The navigation laser needs a stiff stand on the truck's deck, and the operator's panel hangs on the same stand. Please design the upright itself.

Datum: the deck's top face, at the post's centre. A 10 mm foot plate goes under your part and an 8 mm cap plate on top; the laser stands on the cap at 685 mm. The panel lies against the rear face, with its centre at 360 mm, and has M6 screws at ±30 (across) and ±70 mm (up). Cables come up through the deck. They leave to the rear at 360 and 555 mm through grommets that sit in 25 mm holes; others go on up to the laser. A crossbar's plate joins the front face; ignore its help.

Shocks can push the top with 1 kN. The laser measures over 30 m, so the top may tilt by 0.05° at most. Build 40 a year.

Tilt and cables both ask for a wide hollow section. I saw a square tube, 100 × 100 × 6 mm, of S235 to 685 − 10 − 8 = 667 mm. Its flat face takes the panel, and its 88 mm inside holds all the cables.

The section's second moment is 3.19 million mm⁴. With 1 kN at the top, the tilt is 1,000 × 667² / (2 × 210,000 × 3.19 million) = 0.0003 rad, or 0.02°. Over 30 m that moves the beam 10 mm. The stress is only 10 MPa, so stiffness sets the size, not strength.

The 6 mm wall also gives the panel's four M6 screws one diameter of thread, so no nuts are needed inside a closed tube. Two 25 mm holes in the same rear face take the grommets, at 350 and 545 mm from the tube's lower end. All holes are on one side. Foot and cap are welded on, then everything is powder-coated.

The model, in CadQuery:

```python
"""Post. z = 0 is the tube's lower end, 10 mm above the deck's top face, and -y is the rear. TOWER_Z, DECK_Z, PANEL_Z and the POST heights ending in _Z or _TOP count from the floor."""

import cadquery as cq

TOWER_Z = 1390
DECK_T = 15
DECK_Z = TOWER_Z + DECK_T
POST = 100
POST_WALL = 6
POST_TOP = 2090
POST_FOOT_T = 10
POST_CAP_T = 8
POST_WAY_Z = 1960
PANEL_Z = 1765
PANEL_SCREW = (30, 70)


def box_tube(width, wall, length):
    inner = width - 2 * wall
    bore = cq.Workplane("XY").rect(inner, inner).extrude(length).edges("|Z").fillet(0.5 * wall)
    return cq.Workplane("XY").rect(width, width).extrude(length).edges("|Z").fillet(1.5 * wall).cut(bore)


POST_FOOT_Z = DECK_Z + POST_FOOT_T

face = cq.Workplane("XZ", origin=(0, -POST / 2, PANEL_Z - POST_FOOT_Z))
screws = face.rarray(2 * PANEL_SCREW[0], 2 * PANEL_SCREW[1], 2, 2).circle(6 / 2).extrude(-POST_WALL)
ways = face.pushPoints([(0, 0), (0, POST_WAY_Z - PANEL_Z)]).circle(25 / 2).extrude(-POST_WALL)

tube = box_tube(POST, POST_WALL, POST_TOP - POST_CAP_T - POST_FOOT_Z).cut(screws).cut(ways)

result = tube
```
